Each corner of a mower deck hangs on a vertical M12 bolt from a crank that swings through about 44°. This part joins bolt and crank. The bolt must hang within 15° of upright as the crank swings, and must be free to slide up when the deck rides a bump.

Datum: axis of the crank's eye, at the crank's outer face.

- Crank: 12 mm plate with a 16 mm eye.
- Bolt: its axis crosses the eye's axis 12 mm outboard. The head is 18 mm across flats and rests on this part.
- Another moving link passes 26 mm outboard.
- On the crank's inner side there is room for a washer and a screw head.
- Load: up to 2.8 kN down on the bolt, if the lift stalls against one jammed corner.
- Wet grass, rare greasing. 80 a year.

The part must turn in the eye and let a bolt through crosswise, so it is a stepped pin, turned from S235 and zinc plated.

The spigot is 15.86 mm in diameter, free in the 16 mm eye, and 12.6 mm long for the 12 mm crank. A washer screwed to its end therefore holds the part in without clamping it. The M6 thread is 11 mm deep, and its drilled point stops about 2 mm short of the cross hole.

The body is 30 mm in diameter and 22.7 mm long, and ends 3 mm short of the passing link. A flat milled 10 mm above the axis gives the bolt head a seat about 22 mm square, enough for its corners. The cross hole is 13 mm, so the M12 bolt slides up freely.

At 2.8 kN, with the lever taken to the crank's middle, the spigot sees 50 Nm and about 130 MPa. Mild steel is enough.

CAD program (build123d, mm):

```python
"""Trunnion. Turns in the crank's eye. The deck's bolt passes through it along y, with its head on the flat.

The origin is where the axes of eye and bolt cross, 12 mm outboard of the crank's outer face; z points outboard and y up.
CRANK_Y (the crank's inner face) and HANGER_Y (the bolt's axis) are measured from the mower's middle.
"""

import math
from build123d import *

PITCH = {3: 0.5, 4: 0.7, 5: 0.8, 6: 1, 8: 1.25, 10: 1.5, 12: 1.75, 16: 2, 20: 2.5}
CLEAR = {3: 3.4, 4: 4.5, 5: 5.5, 6: 6.6, 8: 9, 10: 11, 12: 13, 16: 17}
CRANK_Y = 312
HANGER_Y = 336
TRUNNION_D = 30
TRUNNION_FLAT = 10
TRUNNION_ENDS = (-11.7, 11)
TRUNNION_THREAD = 11
CRANK_EYE = 16


def tan(degrees):
    return math.tan(math.radians(degrees))


def rounded_wire(points, radii, closed):
    """Straight runs between the points, with an arc at each point that has a radius."""
    points, edges, ends = [Vector(p) for p in points], [], []
    for k, (p, r) in enumerate(zip(points, radii)):
        if r:
            a, b = (points[k - 1] - p).normalized(), (points[(k + 1) % len(points)] - p).normalized()
            half = math.acos(a.dot(b)) / 2
            ends.append((p + a * (r / math.tan(half)), p + (a + b).normalized() * (r / math.sin(half) - r), p + b * (r / math.tan(half))))
        else:
            ends.append((p,))
    for k, end in enumerate(ends):
        if len(end) == 3:
            edges.append(Edge.make_three_point_arc(*end))
        following = ends[(k + 1) % len(ends)][0]
        if (closed or k < len(ends) - 1) and (following - end[-1]).length > 1e-6:
            edges.append(Edge.make_line(end[-1], following))
    return Wire(edges)


def outline(points, plane=Plane.XY):
    """A face on the plane through corners (x, y) or (x, y, radius)."""
    if sum(a[0] * b[1] - a[1] * b[0] for a, b in zip(points, [*points[1:], points[0]])) < 0:
        points = points[::-1]
    return plane * Face(rounded_wire([p[:2] for p in points], [p[2] if len(p) > 2 else 0 for p in points], True))


def half_section(points):
    """The outline (r, z) of a round piece, to revolve about z."""
    return outline(points, Plane.XZ)


def holes(d, points, plane=Plane.XY, depth=None):
    """Holes into the plane of the piece in hand, right through unless a depth is given."""
    with Locations(*[plane.location * Pos(*p) for p in points]):
        Hole(d / 2, depth or 2000)


def blind_taps(d, depth, points, plane=Plane.XY):
    """Tapped holes, drilled three pitches deeper."""
    core, floor = round(d - PITCH[d] + 0.01, 1) / 2, -depth - 3 * PITCH[d]
    tool = Solid.revolve(half_section([(0, 0), (d / 2, 0), (d / 2, -depth), (core, -depth), (core, floor), (0, floor - core * tan(31))]), 360, Axis.Z)
    add([plane.location * Pos(*p) * tool for p in points], mode=Mode.SUBTRACT)


def block(x0, x1, y0, y1, z0, z1):
    return Solid.make_box(abs(x1 - x0), abs(y1 - y0), abs(z1 - z0), Plane((min(x0, x1), min(y0, y1), min(z0, z1))))


r, (shoulder, end), spigot = TRUNNION_D / 2, TRUNNION_ENDS, CRANK_EYE / 2 - 0.07
foot = CRANK_Y - HANGER_Y - 0.3
with BuildPart() as part:
    revolve(half_section([(0, foot), (spigot - 0.5, foot), (spigot, foot + 0.5), (spigot, shoulder), (r, shoulder), (r, end - 1.5), (r - 1.5, end), (0, end)]), Axis.Z)
    add(block(-r, r, TRUNNION_FLAT, r, shoulder, end), mode=Mode.SUBTRACT)
    holes(CLEAR[12], [(0, 0)], Plane.XZ)
    blind_taps(6, TRUNNION_THREAD, [(0, 0)], Plane((0, 0, foot), z_dir=(0, 0, -1)))

result = part.part
```
